Background: the free end of a robot's arm swings over a bench at up to 800 mm/s, next to the operator. The end is open and needs a closure that comes off quickly, because the ball nut is greased from there.

Requirements, measured from the middle of the arm's mounting face:
- cover the arm's end, 90 mm wide and 70 mm deep; its sides run straight to 48 mm, then step in to 72 mm width, and from 65 mm slope in to 50 mm width at the front;
- fix only to two M4 threads, 9 mm deep, 36 mm either side and 8 mm from the mounting face;
- stay tight under a 50 N pull at the far edge;
- no sharp edge or raised screw head toward the operator;
- stand out 20 mm at most;
- 100 a year.

Both screws sit near one edge, and the cap reaches 62 mm past them. A thin sheet would spring open there, so I take 14 mm plate: bending stiffness goes with the cube of thickness, which makes it over 40 times as stiff as 4 mm.

A 50 N pull at the far edge levers on the near one: 50 x 70 / 8 = 440 N, or 220 N a screw, which an M4 carries easily.

It is milled from 6061 plate in two set-ups. The first makes the outline, with a 6.5 mm radius where the sides step in. The outer face gets a 2 mm chamfer all round, for anyone the arm brushes.

The counterbores are 5 mm deep, so the 4 mm heads lie 1 mm below the surface, and 9 mm of metal remains under them. Two screws out, and the grease point is open.

The model, in CadQuery:

```python
"""Y end cap, for the free end of the arm. With it off, the ball nut can be greased and, once its own screws are out, the long cover on the arm's front drawn out; the ball screw's end bearing stays in its block."""

import cadquery as cq

CLEARANCE = {2: 2.4, 3: 3.4, 4: 4.5, 5: 5.5, 6: 6.6}  # ISO 273 medium
COUNTERBORE = {3: 6.5, 4: 8, 5: 9.5, 6: 11}
Y_CAP = [(43, 0), (45, 2), (45, 48), (36, 57), (36, 65), (25, 70)]
Y_CAP_T, Y_CAP_EDGE, Y_CAP_SCREW = 14, 2, (36, 8)


def both(half):
    """A section or hole pattern from its right half."""
    return list(half) + [(-y, z) for y, z in reversed(half)]


cap = (
    cq.Workplane("XY")
    .polyline(both(Y_CAP))
    .close()
    .extrude(Y_CAP_T)
    .edges("|Z")
    .filter(lambda e: abs(e.Center().y - Y_CAP[3][1]) < 0.01)
    .fillet(6.5)
    .faces(">Z")
    .edges()
    .chamfer(Y_CAP_EDGE)
    .faces(">Z")
    .workplane(origin=(0, 0, Y_CAP_T))
    .pushPoints(both([Y_CAP_SCREW]))
    .cboreHole(CLEARANCE[4], COUNTERBORE[4], 5)
)

result = cap
```
